This bracket hangs a tilting camera ball under a toy quadcopter and slides off forward for exchange; 100,000 a year. From the ball's centre, with x along the tilt axis, the front at -y and z up, the ball has a 20 mm radius, flats at x = ±16, bearing holes of 4.2 mm with seats of 5.6 mm for 4 x 1 mm O-rings, and in each flat a slot that reaches out to 11.2 mm radius, whose ends limit the tilt against a 2.4 mm round stop at 9.8 mm radius; its halves close on the bracket from front and rear. The belly at z = 33 has rails with rests at z = 31.5 and a 14.4 mm gap between them, room for a plate reaching x = -9.6 and +11.1 so that it enters one way only, and 24.25 mm between stop and latch. A child forcing the ball puts 0.34 N m on its stops.

The ball closes round the bracket, so nothing has to spring open and the piece can be stiff: an inverted U in injection-moulded ABS, 6.4 mm deep and cored from behind.

Each cheek carries a 4 mm trunnion, which squeezes the O-ring to 0.8 mm for friction, and a 2.4 mm lug straight above it for the slot. At a stop each lug takes 0.34 / (2 x 0.0098) = 17 N. Over a 0.65 mm lever that bends it to 17 x 0.65 / 1.36 = 8 MPa, which ABS bears.

A neck 14 mm wide passes between the rails to a plate 24 mm long. The plate is 1.5 mm wider at +x, as the rails are. It tapers slightly to both ends, which gives draft from the mid-plane parting and eases it in. Gussets tie plate to neck, and a round rib under the front gives the thumb a hold.

The part in FreeCAD (millimetres):

```python
"""Yoke. Built about the ball's centre."""

import math
import FreeCAD as App
import Part
from FreeCAD import Vector

DRAFT = 1.0  # degrees, on bosses, ribs and pins
BELLY = 78.3
LEAD_IN = 0.3
BALL_Z = 45.3
YOKE_OUT, YOKE_IN, YOKE_TOP, YOKE_UNDER, YOKE_DEPTH = 21.2, 15, 73.5, 67.2, 6.4
YOKE_OUT_R, YOKE_IN_R, NECK = 9.5, 3.5, 14
CHEEK_BASE, CHEEK_BASE_R, CHEEK_END, CHEEK_END_R, CHEEK_DOME = 16.2, 12, 21.6, 7, 1
TRUNNION_D, TRUNNION_END = 4, 13.9
LUG_RADIUS = 9.8
TILT_LUG_D = 2.4
TILT_LUG_END = 14.9
SHOE_WIDTH, SHOE_LENGTH, SHOE_THICK, SHOE_PLAY = 19, 24, 1.4, 0.15  # slides into the belly's rails
SHOE_KEY = 1.5  # shoe and rail are this much wider at +x, so the camera goes in one way only
THUMB_R, THUMB_PROUD = 3.6, 1.1  # the round grip under the shoe's front
NECK_WALL = 1.8
CORNERS = [(-1, -1), (1, -1), (1, 1), (-1, 1)]


def tan(degrees):
    return math.tan(math.radians(degrees))


def rib(x0, x1, z0, z1, root, tip, draft=DRAFT):
    """A rib, pad or window along y, of these sizes at its tip and drafted toward its root."""
    grow = abs(tip - root) * tan(draft)
    (x0, x1), (z0, z1) = sorted((x0, x1)), sorted((z0, z1))
    a, b = (grow, 0) if root < tip else (0, grow)
    return Part.makeWedge(x0 - a, min(root, tip), z0 - a, z0 - b, x0 - b,
                          x1 + a, max(root, tip), z1 + a, z1 + b, x1 + b)


def ball_post(x, z, root, tip, d, draft=DRAFT):
    """A round boss or pin along y, d across at its tip and drafted toward its root."""
    wide = d / 2 + abs(tip - root) * tan(draft)
    return Part.makeCone(wide, d / 2, abs(tip - root), Vector(x, root, z), Vector(0, tip - root, 0))


def trim(solid, point, normal):
    """Keeps what lies on the normal's side of the plane through the point."""
    space = Part.makeBox(100, 100, 100, Vector(-50, -50, 0))
    space.Placement = App.Placement(point, App.Rotation(Vector(0, 0, 1), normal))
    return solid.common(space)


def yoke_outline(y, less):
    """The inverted U, in x and z from the ball's centre, that much slimmer all round."""
    out, inner, top, under = YOKE_OUT - less, YOKE_IN + less, YOKE_TOP - BALL_Z - less, YOKE_UNDER - BALL_Z + less
    cheek = CHEEK_BASE + 0.3 + less
    out_r, in_r = YOKE_OUT_R - less, YOKE_IN_R + less
    half = [(out, top - out_r), (out, 0), (cheek, 0), (cheek, CHEEK_BASE_R + 0.2), (inner, CHEEK_BASE_R + 2.3), (inner, under - in_r)]
    edges = []
    for side, x, z, r in ((1, out, top, out_r), (-1, inner, under, in_r)):
        k = r * (1 - math.sqrt(0.5))
        edges += [
            Part.Arc(Vector(side * x, y, z - r), Vector(side * (x - k), y, z - k), Vector(side * (x - r), y, z)).toShape(),
            Part.makeLine(Vector(side * (x - r), y, z), Vector(side * (r - x), y, z)),
            Part.Arc(Vector(side * (r - x), y, z), Vector(side * (k - x), y, z - k), Vector(-side * x, y, z - r)).toShape(),
        ]
        edges += Part.makePolygon([Vector(-side * px, y, pz) for px, pz in half[::side]]).Edges
    return Part.Wire(edges)


def yoke_pockets():
    """Arms, cheeks and neck are cored from behind."""
    rear = CHEEK_BASE_R + 1
    arms = Part.makeLoft([yoke_outline(y, less) for y, less in ((1 - YOKE_DEPTH / 2, 1.25), (rear, 1))], True, True)
    pockets = []
    for x in (1, -1):
        middle = x * (YOKE_OUT + CHEEK_BASE + 0.3) / 2
        sections = []
        for y, width, height in ((-5.4, 2, 8), (-2.6, 2.1, 12.4), (rear, 2.5, 13)):
            corners = [Vector(middle + i * width / 2, y, j * height / 2) for i, j in CORNERS]
            sections.append(Part.makePolygon(corners + corners[:1]))
        pockets.append(Part.makeLoft(sections, True, True))
    pockets.append(rib(NECK_WALL + 0.35 - NECK / 2, NECK / 2 - NECK_WALL - 0.35, YOKE_TOP - BALL_Z + 0.3, BELLY - BALL_Z - SHOE_THICK - 0.4, rear, 1.3 - YOKE_DEPTH / 2))
    return arms.multiFuse(pockets).removeSplitter()


def shoe_gussets(top, under):
    """The neck's side walls run out under the shoe as gussets."""
    gussets = []
    for x, side in CORNERS:
        gusset = rib(x * (NECK / 2 - NECK_WALL + 0.1), x * (NECK / 2 - 0.35), under + 0.5, top, 0, side * (SHOE_LENGTH / 2 - 1), 0.6)
        gussets.append(trim(gusset, Vector(0, side * YOKE_DEPTH / 2, top), Vector(0, side * (top - under), (SHOE_LENGTH - YOKE_DEPTH) / 2 - 1.5)))
    return gussets


def shoe_grip(under):
    """The round rib under the shoe's front, which the thumb pushes."""
    grip = ball_post(0, under - THUMB_PROUD + THUMB_R, 0.5 - YOKE_DEPTH / 2, 0.05 - SHOE_LENGTH / 2, 2 * THUMB_R)
    return trim(grip, Vector(0, 0, under + 0.5), Vector(0, 0, -1))


top, shoe = YOKE_TOP - BALL_Z, BELLY - BALL_Z - SHOE_PLAY
yoke = Part.makeLoft([yoke_outline(y, less) for y, less in ((-YOKE_DEPTH / 2, 0.08), (0, 0), (YOKE_DEPTH / 2, 0.08))], True, True)

profile = Part.makePolygon([
    Vector(CHEEK_END + CHEEK_DOME, 0, 0),
    Vector(CHEEK_BASE, 0, 0),
    Vector(CHEEK_BASE, CHEEK_BASE_R, 0),
    Vector(CHEEK_BASE + 0.4, CHEEK_BASE_R, 0),
    Vector(CHEEK_BASE + 1.5, CHEEK_BASE_R - 1.4, 0),
    Vector(CHEEK_END, CHEEK_END_R, 0),
])
dome_r = (CHEEK_END_R ** 2 + CHEEK_DOME ** 2) / (2 * CHEEK_DOME)
dome = Part.Circle(Vector(CHEEK_END + CHEEK_DOME - dome_r, 0, 0), Vector(0, 0, 1), dome_r)
dome = Part.ArcOfCircle(dome, 0, math.asin(CHEEK_END_R / dome_r)).toShape()
cheek = Part.Face(Part.Wire(profile.Edges + [dome])).revolve(Vector(0, 0, 0), Vector(1, 0, 0), 360)
for side in (1, -1):
    cheek = trim(cheek, Vector(CHEEK_BASE + 0.01, 0, 0), Vector(1, -side * tan(0.7), 0))
pins = []
for d, end, z in ((TRUNNION_D, TRUNNION_END, 0), (TILT_LUG_D, TILT_LUG_END, LUG_RADIUS)):
    pins.append(Part.makeCylinder(d / 2, CHEEK_BASE + 0.5 - end, Vector(end, 0, z), Vector(1, 0, 0)))
cheek = cheek.multiFuse(pins).removeSplitter()
cheek = cheek.makeChamfer(LEAD_IN, [e for e in cheek.Edges if abs(e.CenterOfMass.x - TRUNNION_END) < 0.01])

parts = [cheek, cheek.mirror(Vector(0, 0, 0), Vector(1, 0, 0))]
for side in (1, -1):
    parts.append(rib(0.1 - NECK / 2, NECK / 2 - 0.1, shoe - 0.5, top - 0.5, 0, side * (YOKE_DEPTH / 2 - 0.2)))
    parts.append(rib(0.1 - SHOE_WIDTH / 2, SHOE_WIDTH / 2 + SHOE_KEY - 0.1, shoe - 0.09, shoe - SHOE_THICK + 0.09, 0, side * SHOE_LENGTH / 2, 0.57))
yoke = yoke.multiFuse(parts).removeSplitter()
yoke = yoke.makeChamfer(LEAD_IN, [e for e in yoke.Edges if abs(e.CenterOfMass.y - SHOE_LENGTH / 2) < 0.01 and e.CenterOfMass.z > top])
yoke = yoke.multiFuse(shoe_gussets(top, shoe - SHOE_THICK) + [shoe_grip(shoe - SHOE_THICK)]).removeSplitter()
yoke = yoke.cut(yoke_pockets()).removeSplitter()

result = yoke
Part.show(result)
```
